Under the control panel of a robotic mower hangs a circuit board with keys, display and the stop control's sensors. Rain drains past it, so it needs a dry room. Depths are from the panel's flat underside, lengths from the board's centre, rear positive.

- **Board:** 116 x 66, 1.6 thick, upper face 7.0 deep. Plugs need 8 below it.
- **Bosses:** four from the panel end on the board's upper face, at (-34, ±22) and (51, ±11), for 2.9 mm screws from below with 7 mm sealing washers.
- **Seal:** foam 3 thick, to be squeezed to 2, on the panel's underside.
- **Cables:** one forward on the centreline, one to the rear at +24. Each has a grommet for a 9 mm hole in a 3 mm wall.
- **Room:** 46 to each side, where the drains are, but only 41.5 at the stop control's two washers, which sit 51.5 ahead of the board's centre and move down 5 when it is pressed; 79 to the rear, where the height dial turns; 26 deep.

If water gets in, the mower stops. 30,000 a year.

One open box, pressed up against the panel, does it with the four screws that the board needs anyway. It is moulded in ABS with 3 mm walls, which also suit the grommets.

Four posts rise from the floor and clamp the board against the panel's bosses. The stack is then solid plastic and board. The rim ends 2 mm below the panel, so the foam is squeezed from 3 to 2 mm however hard the screws are driven. The rim is 5 mm wider than the room all round and gives the foam its seat. Its sides, 40.5 mm from the centreline, pass the stop control's washers by 1 mm, so it must not grow wider there.

The room is 135.5 x 71 mm, which leaves space at both ends for the cables to bend. It has 9.1 mm below the board for the plugs. The posts are hollow from below: screw heads and washers sit inside them on 3 mm of plastic. The outside ends 20.7 mm deep.

The cable holes are in the end walls, 11.5 mm deep, one on the centreline and one at +24. Each needs a slide in the mould.

CAD program (build123d, mm):

```python
"""Keypad tray. It shuts the board in under the panel; its posts clamp the board, and set the gasket's squeeze.

x runs to the mower's rear, y to its right, z up. The board's centre is at x = 94, y = 0; the panel's flat underside is at z = 226.2.
"""

import math
from build123d import *

WALL = 2.8  # the panel's thickness
SEAT = 3  # plastic under a screw's head, and the tray's walls and floor
CLEAR = {4.2: 4.8, 3.5: 4.0, 2.9: 3.4}
WELL_FLOOR = 229
KEYPAD_BOARD_Z, KEYPAD_SCREWS = 217.6, [(x, s * y) for x, y in ((60, 22), (145, 11)) for s in (-1, 1)]
TRAY, TRAY_FLOOR, TRAY_RIM, TRAY_OUTLET_Z, RAIN_OUTLET_Y = (24.5, 160, -35.5, 35.5), 208.5, 5, 214.7, 24  # the keypad board's sealed room
GASKET_T = 2
GROMMET_D = 9
ALONG_X = Plane.YZ
CUT = Mode.SUBTRACT


def tan(degrees):
    return math.tan(math.radians(degrees))


def oblong(u0, u1, v0, v1, radius=0.0):
    return [(u0, v0, radius), (u1, v0, radius), (u1, v1, radius), (u0, v1, radius)]


def outline(corners, inset=0.0, w=0.0):
    """A closed wire of lines and arcs at height w, set in by inset."""
    spots = [Vector(c[0], c[1], w) for c in corners]
    hand = math.copysign(1, sum(a.cross(b).Z for a, b in zip(spots, spots[1:] + spots[:1])))
    ends = []
    for k, spot in enumerate(spots):
        come, go = (spot - spots[k - 1]).normalized(), (spots[(k + 1) % len(spots)] - spot).normalized()
        turn = math.atan2(come.cross(go).Z, come.dot(go))
        left = Vector(-come.Y - go.Y, come.X + go.X).normalized()
        tip = spot + left * (hand * inset / math.cos(turn / 2))
        radius = max(corners[k][2] - hand * math.copysign(1, turn) * inset, 0.3) if corners[k][2] else 0
        reach = radius * abs(math.tan(turn / 2))
        ends.append((tip - come * reach, tip + left * math.copysign(radius / math.cos(turn / 2) - radius, turn), tip + go * reach, radius))
    edges = []
    for k, (start, middle, end, radius) in enumerate(ends):
        if radius:
            edges.append(Edge.make_three_point_arc(start, middle, end))
        edges.append(Edge.make_line(end, ends[(k + 1) % len(ends)][0]))
    return Wire(edges)


def stack(corners, levels, at=Plane.XY):
    """A solid through one outline at levels (w, inset)."""
    return Solid.make_loft([at * outline(corners, inset, w) for w, inset in levels], ruled=True)


def pad(corners, root, tip, draft=1.0, inset=0.0, at=Plane.XY):
    """An outline drawn from its root to its tip, narrowing by the draft."""
    if not draft:
        return Solid.extrude(at * Face(outline(corners, inset, root)), at.z_dir * (tip - root))
    return stack(corners, [(root, inset), (tip, inset + abs(tip - root) * tan(draft))], at)


def turned(profile, spot=(0, 0), at=Plane.XY):
    """A profile of (radius, w) or (radius, w, corner radius), revolved about w through the spot."""
    section = Plane.XZ * Face(outline([(*p, 0)[:3] for p in profile]))
    return at * Pos(*spot) * Solid.revolve(section, 360, Axis.Z)


def peg(d, root, tip, spot=(0, 0), draft=0.7, at=Plane.XY):
    """A boss, or the pin that forms a hole: d across at its tip, wider toward its root."""
    return turned([(0, root), (d / 2 + abs(tip - root) * tan(draft), root), (d / 2, tip), (0, tip)], spot, at)


def rod(d, w0, w1, spot=(0, 0), at=Plane.XY):
    return peg(d, w0, w1, spot, 0, at)


def one(shape):
    return shape.solids()[0] if len(shape.solids()) == 1 else Compound(shape.solids())


def softened(shape, face, radius):
    """The shape with a radius all round that face."""
    return one(shape).fillet(radius, face.outer_wire().edges())


TRAY_TOP = WELL_FLOOR - WALL - GASKET_T


def tray_skin(w):
    """The keypad's tray as one solid, w outside its room."""
    body = pad(oblong(*TRAY, 3), TRAY_TOP, TRAY_FLOOR - w, 1, -w)
    return softened(body, body.faces().sort_by(Axis.Z)[0], 1 + w / 2)


def tray_outlets():
    return [rod(GROMMET_D, x - 6, x + 6, (y, TRAY_OUTLET_Z), ALONG_X) for x, y in ((TRAY[0], 0), (TRAY[1], RAIN_OUTLET_Y))]


def tray_hollows(w):
    return [peg(7.6 + 2 * w, TRAY_FLOOR - SEAT - 1, KEYPAD_BOARD_Z - SEAT + w, spot, 1) for spot in KEYPAD_SCREWS]


with BuildPart() as tray:
    add(tray_skin(SEAT))
    add(pad(oblong(*TRAY, 3), TRAY_TOP - 2.5, TRAY_TOP, 0, -TRAY_RIM))
    add(tray_skin(0), mode=CUT)
    add([peg(11.6, TRAY_FLOOR - 1, KEYPAD_BOARD_Z - 1.2, spot, 1) for spot in KEYPAD_SCREWS] + [peg(7, KEYPAD_BOARD_Z - 2, KEYPAD_BOARD_Z, spot) for spot in KEYPAD_SCREWS])
    add(tray_hollows(0) + tray_outlets() + [rod(CLEAR[2.9], TRAY_FLOOR, TRAY_TOP, spot) for spot in KEYPAD_SCREWS], mode=CUT)

result = tray.part
```
